Most of a 60 kg indoor robot stands on this plate. Positions are x forward, y left, from the middle of the drive axle, in mm.
- Tyres turn within x ±87, |y| 170 to 215, and move 10 mm up and down.
- M5 screws pass up into posts (45, ±92 and ±112; −206, ±158 and ±178), arm pivots (−110 ±9, ±145 ±22.2) and spring rods (45, ±145).
- M6 bolts hold the castor carrier: −234, ±50 and ±150. The castors push up with 260 N at x −360.
- M4 screws pass up into bumper guides: 68 and 114, ±110.
- M4 screws must grip in the plate: rollers 96 and 121, ±70; battery tray −57, ±40; battery hoop −204, ±136; motor drive −27 and 43, ±70.5; contactor 66 and 118, −25; skirts −200, ±206.
- Loudspeaker at −162, 165: M3 on a 42 mm square, 40 mm opening.
- 100 a year.

Many parts have to find their places on one piece, so I make it a flat laser-cut plate: the cut sets every hole's position and nothing is bent afterwards. S235 steel, 4 mm thick and zinc-plated, takes M3 and M4 threads directly. That saves loose nuts in places nobody can reach later.

The outline follows the wheels. Between them the plate narrows to 316 mm, which leaves 12 mm to each tyre's inner face. Ahead of them it widens again to a rounded front that helps to carry the rollers and bumper guides.

The waist is the weak place. If the plate alone carried the castors' push to the front posts, the moment would be 260 × 0.405 = 105 N m. The eight holes in or close to one line there leave 275 × 4 mm, so the stress is 144 MPa against a yield of 235. The weight standing on the plate lowers that. Outline corners behind the rounded front have 6 mm radii.

The model, in CadQuery:

```python
"""Floor plate."""

import math
import cadquery as cq

SIDES = (-1, 1)  # right, left
NOSE_BOW = 16


def both(x, y):
    return [(x, side * y) for side in SIDES]


def grid(dx, dy):
    return [(u * dx / 2, v * dy / 2) for u in SIDES for v in SIDES]


def row_x(pitch):
    return [(side * pitch / 2, 0) for side in SIDES]


def row_y(pitch):
    return both(0, pitch / 2)


def about(centres, pattern):
    return [(x + u, y + v) for x, y in centres for u, v in pattern]


CLEAR = {3: 3.4, 4: 4.5, 5: 5.5, 6: 6.6, 8: 9}  # ISO 273 clearance holes
PLATE = 4
FLOOR_OUTLINE = [(-256, 218), (-132, 218), (-132, 178), (-92, 178), (-92, 158)]  # left half, behind the wheels
FLOOR_WING, FLOOR_TIP, FLOOR_KNEE, FLOOR_HALF = 90, 148, 64, 216  # ahead of the wheels its edge backs the pressed bumper
BRIDGE_HOLES = both(-234, 50) + both(-234, 150)
PROFILE_W = 20
BASE_POSTS = both(45, 102) + both(-206, 168)
BASE_POST_HOLES = about(BASE_POSTS, row_y(PROFILE_W))
ROLLERS = both(136, 70)
ROLLER_PATTERN = [(-40, 0), (-15, 0)]
ROLLER_HOLES = about(ROLLERS, ROLLER_PATTERN)
PIVOT_X = -110
ARM_Y = 145
CLEVIS_GAP = 32.4
CLEVIS_EAR = 12
CLEVIS_PATTERN = grid(18, CLEVIS_GAP + CLEVIS_EAR)
CLEVIS_HOLES = about(both(PIVOT_X, ARM_Y), CLEVIS_PATTERN)
SPRING_X = 45
RODS = both(SPRING_X, ARM_Y)
HOOP_X = -204
HOOP_HALF = 124
TRAY_HOLES = both(-57, 40)
HOOP_HOLES = both(HOOP_X, HOOP_HALF + 12)
SERVO_AT, SERVO_PATTERN = (8, 0), grid(70, 141)
CONTACTOR_AT = (92, -25)
EAR_PITCH = 52
SPEAKER_AT, SPEAKER_PATTERN = (-162, 165), grid(42, 42)
SONAR_Y = 110
NOSE_RIB_HOLES = [(x, SONAR_Y) for x in (68, 114)]
SILL_CLEATS = both(-200, 206)


def sin(degrees):
    return math.sin(math.radians(degrees))


def cos(degrees):
    return math.cos(math.radians(degrees))


def plate(blank, thick, holes):
    """A flat piece on z = 0. holes: {diameter: places}; tapped holes stand at the thread's diameter."""
    for diameter, places in holes.items():
        blank = blank.cut(cq.Workplane("XY").pushPoints(places).circle(diameter / 2).extrude(thick))
    return blank


SWITCHGEAR_HOLES = about([SERVO_AT], SERVO_PATTERN) + about([CONTACTOR_AT], row_x(EAR_PITCH))
NOSE_HOLES = [at for x, y in NOSE_RIB_HOLES for at in both(x, y)]
SPEAKER_HOLES = about([SPEAKER_AT], SPEAKER_PATTERN)

# Corner, bow and corner of the nose
depth = FLOOR_TIP - FLOOR_KNEE
r = depth - NOSE_BOW
knee = math.degrees(math.asin((FLOOR_HALF - r) / ((depth**2 + (FLOOR_HALF - r) ** 2 - r**2) / (2 * NOSE_BOW) - r)))
wing = math.degrees(math.acos((FLOOR_WING - FLOOR_KNEE) / r))  # where the corner meets the wing's back edge


def corner(side, angle):
    return (FLOOR_KNEE + r * cos(angle), side * (FLOOR_HALF - r + r * sin(angle)))


flank = [*FLOOR_OUTLINE, (FLOOR_WING, FLOOR_OUTLINE[-1][1])]
blank = (
    cq.Workplane("XY")
    .polyline([(x, -y) for x, y in flank[::-1]] + flank)
    .lineTo(*corner(1, wing))
    .threePointArc(corner(1, (wing + knee) / 2), corner(1, knee))
    .threePointArc((FLOOR_TIP, 0), corner(-1, knee))
    .threePointArc(corner(-1, (wing + knee) / 2), corner(-1, wing))
    .close()
    .extrude(PLATE)
    .edges("|Z")
    .filter(lambda edge: edge.Center().x < FLOOR_WING + 1)
    .fillet(6)
)

result = plate(blank, PLATE, {
    3: SPEAKER_HOLES, 4: SWITCHGEAR_HOLES + ROLLER_HOLES + TRAY_HOLES + HOOP_HOLES + SILL_CLEATS,
    CLEAR[4]: NOSE_HOLES, CLEAR[5]: BASE_POST_HOLES + CLEVIS_HOLES + RODS, CLEAR[6]: BRIDGE_HOLES, 40: [SPEAKER_AT]})
```
